This is the motor pinion for the base axis of a 180 kg robot; we build 300 a year. Take the shoulder of the motor's shaft as datum.

The shaft is Ø35 and 109 mm long from there, with a 10 mm wide parallel key and an M12 thread in its end. The mating gear has 106 teeth of module 2.5 at 20°, on a centre distance of 162.5 mm, and its teeth lie from 86 to 116 mm from the datum. The motor gives 26 N m continuously and 78 at peak, in both directions, at up to 3000 rpm. Everything runs in grease.

The motor is lowered into place with the pinion already on it, through a 108 mm hole. The robot repeats its positions by this gear, so play must be small and must stay small.

The centre distance fixes 24 teeth: 2 x 162.5 / 2.5 - 106. Their tip diameter is 65 mm, which passes the 108 mm hole easily. At 78 N m the tooth force is 78 / 0.030 = 2.6 kN, or about 100 MPa in the tooth root. Bending is mild; wear of the flanks decides. So the pinion is 16MnCr5, hobbed, case-hardened and ground on the flanks, with the teeth thinned by 0.1 mm for backlash.

The teeth are 34 mm wide, which overlaps the gear by 2 mm at each end and forgives the axial tolerances. The mesh lies far down the shaft, so a long hub reaches back to the shoulder. It is Ø52.5, just under the 53.75 mm root circle, and the hob runs out over it.

At 118 mm the pinion stands 9 mm past the shaft's end, so a washer on the M12 thread clamps the pinion and not the shaft. The keyway is broached right through.

CAD program (build123d, mm):

```python
"""J1 pinion."""

import math
from typing import NamedTuple
from build123d import *

LEAD_IN = 0.8  # chamfer at the mouth of each seat
BACKLASH = 0.1  # off each gear's teeth
J1_MOTOR_Z = 415
J1_MODULE, J1_TEETH, J1_GEAR_Z, J1_GEAR_WIDTH = 2.5, (106, 24), 295, 30
KEY = {22: (6, 2.8), 35: (10, 3.3)}  # DIN 6885: width, depth in the hub


def evenly(count, first=0.0):
    return [first + 360 * k / count for k in range(count)]


class Motor(NamedTuple):
    """A flange servo with brake and absolute encoder; its face is z = 0 and its shaft points to +z."""
    name: str
    square: float
    length: float
    flange: float
    pilot: float
    circle: float
    bolt: int
    shaft: int
    reach: float
    kg: float


LARGE = Motor("AC servo motor 400 V 5.5 kW, 26 N m at 2000 rpm, 78 peak, 3000 rpm top, 24 V brake 35 N m, absolute encoder, thermal protector", 180, 225, 20, 114.3, 200, 12, 35, 113, 25)
WAY = {"+X": (1, 0, 0), "-X": (-1, 0, 0), "+Y": (0, 1, 0), "-Y": (0, -1, 0), "+Z": (0, 0, 1), "-Z": (0, 0, -1)}
ADD = Mode.ADD
CUT = Mode.SUBTRACT


def facing(up, at=(0, 0, 0), turn=0):
    """A place whose z points along up; its x is the piece's x, or y where up lies along x."""
    return Plane(at, (0, 1, 0) if "X" in up else (1, 0, 0), WAY[up]).location * Rot(0, 0, turn)


def polar(r, angle):
    return r * math.cos(math.radians(angle)), r * math.sin(math.radians(angle))


def across(axis, along):
    """The plane square to an axis; its u, v are y, z for X; x, z for Y; x, y for Z."""
    return {"X": Plane.YZ.offset(along), "Y": Plane.XZ.offset(-along), "Z": Plane.XY.offset(along)}[axis]


def raised(sketch, axis, a, b, mode):
    extrude(across(axis, a) * sketch, amount=b - a, dir=WAY["+" + axis], mode=mode)


def oblong(w, h, radius=0, at=(0, 0), turn=0):
    with BuildSketch(mode=Mode.PRIVATE) as sketch:
        with Locations(Location(at, turn)):
            if 2 * radius >= min(w, h):
                Circle(w / 2) if w == h else SlotOverall(max(w, h), min(w, h), rotation=90 * (h > w))
            else:
                RectangleRounded(w, h, radius) if radius else Rectangle(w, h)
    return sketch.sketch


def slab(axis, w, h, a, b, at=(0, 0), radius=0, turn=0, mode=ADD):
    raised(oblong(w, h, radius, at, turn), axis, a, b, mode)


def spun(profile, axis="Z", at=(0, 0, 0), mode=ADD):
    """Revolves a closed profile of (diameter, place along the axis)."""
    plane = Plane(facing("+" + axis, at))
    face = Face(Wire.make_polygon([plane.from_local_coords((d / 2, 0, z)) for d, z in profile]))
    revolve(face, Axis(plane.origin, plane.z_dir), mode=mode)


def steps(*rows, edge=LEAD_IN):
    """One side of a turned profile from rows of (diameter, from, to); both ends and each outer corner are chamfered. A negative edge makes it a bore."""
    points = []
    for k, (d, a, b) in enumerate(rows):
        first, last = (not 0 <= j < len(rows) or (d - rows[j][0]) * edge > 2 * edge * edge for j in (k - 1, k + 1))
        points += [(d - 2 * edge, a), (d, a + abs(edge))] if first else [(d, a)]
        points += [(d, b - abs(edge)), (d - 2 * edge, b)] if last else [(d, b)]
    return points


class Turned(NamedTuple):
    """Outside and bore as (diameter, z), both with z rising."""
    outside: list
    bore: list = []

    def profile(self):
        a, b = self.outside[0][1], self.outside[-1][1]
        inner = self.bore or [(0, a), (0, b)]
        return self.outside + [(0, b)] * (inner[-1][1] < b) + inner[::-1] + [(0, a)] * (inner[0][1] > a)


def machine(seats=(), holes=()):
    for seat in seats:
        add(seat.room(), mode=CUT)
    if holes:
        add([room for h in holes for room in h.rooms()], mode=CUT)


def half_tooth(module, teeth, r, backlash):
    """Half the angle that a 20 degree involute tooth takes at radius r."""
    involute = lambda a: math.tan(a) - a
    base = module * teeth / 2 * math.cos(math.radians(20))
    return (math.pi / 2 - backlash / module) / teeth + involute(math.radians(20)) - involute(math.acos(min(base / r, 1)))


def spur(module, teeth, a, b):
    """Cuts involute teeth between z = a and b; a tooth points along +x."""
    tip, root = module * (teeth / 2 + 1), module * (teeth / 2 - 1.25)
    foot = max(root, module * teeth / 2 * math.cos(math.radians(20)))
    flank = lambda r, side: polar(r, side * (180 / teeth - math.degrees(half_tooth(module, teeth, r, BACKLASH))))
    with BuildSketch(mode=Mode.PRIVATE) as gap:
        with BuildLine():
            for side in (1, -1):
                ThreePointArc(flank(foot, side), flank((foot + tip) / 2, side), flank(tip + 0.3, side))
                if foot > root:
                    Line(flank(root, side), flank(foot, side))
            Line(flank(root, 1), flank(root, -1))
            Line(flank(tip + 0.3, 1), flank(tip + 0.3, -1))
        make_face()
    cutter = Solid.extrude(gap.face().moved(Pos(0, 0, a)), (0, 0, b - a))
    add([cutter.moved(Rot(0, 0, turn)) for turn in evenly(teeth, 180 / teeth)], mode=CUT)


def keyway(shaft, a, b):
    width, deep = KEY[shaft]
    slab("Z", shaft / 2 + deep, width, a, b, at=((shaft / 2 + deep) / 2, 0), mode=CUT)


SHOULDER_RISE = 4  # a motor shaft's shoulder over its flange
J1_PINION_LENGTH = J1_MOTOR_Z - SHOULDER_RISE - J1_GEAR_Z + 2


def pinion_shape(module, teeth, width, shaft, length):
    return Turned(steps((module * (teeth - 3), 0, length - width), (module * (teeth + 2), length - width, length), edge=0.5), steps((shaft, 0, length), edge=-0.5))


J1_PINION_WIDTH = J1_GEAR_WIDTH + 4
J1_PINION_SHAPE = pinion_shape(J1_MODULE, J1_TEETH[1], J1_PINION_WIDTH, LARGE.shaft, J1_PINION_LENGTH)
shape = J1_PINION_SHAPE
module = J1_MODULE
teeth = J1_TEETH[1]
width = J1_PINION_WIDTH
holes = ()
shaft = LARGE.shaft

end = shape.outside[-1][1]
with BuildPart() as gear:
    spun(shape.profile())
    spur(module, teeth, end - width, end)
    machine(holes=holes)
    if shaft:
        keyway(shaft, 0, end)

result = gear.part
```
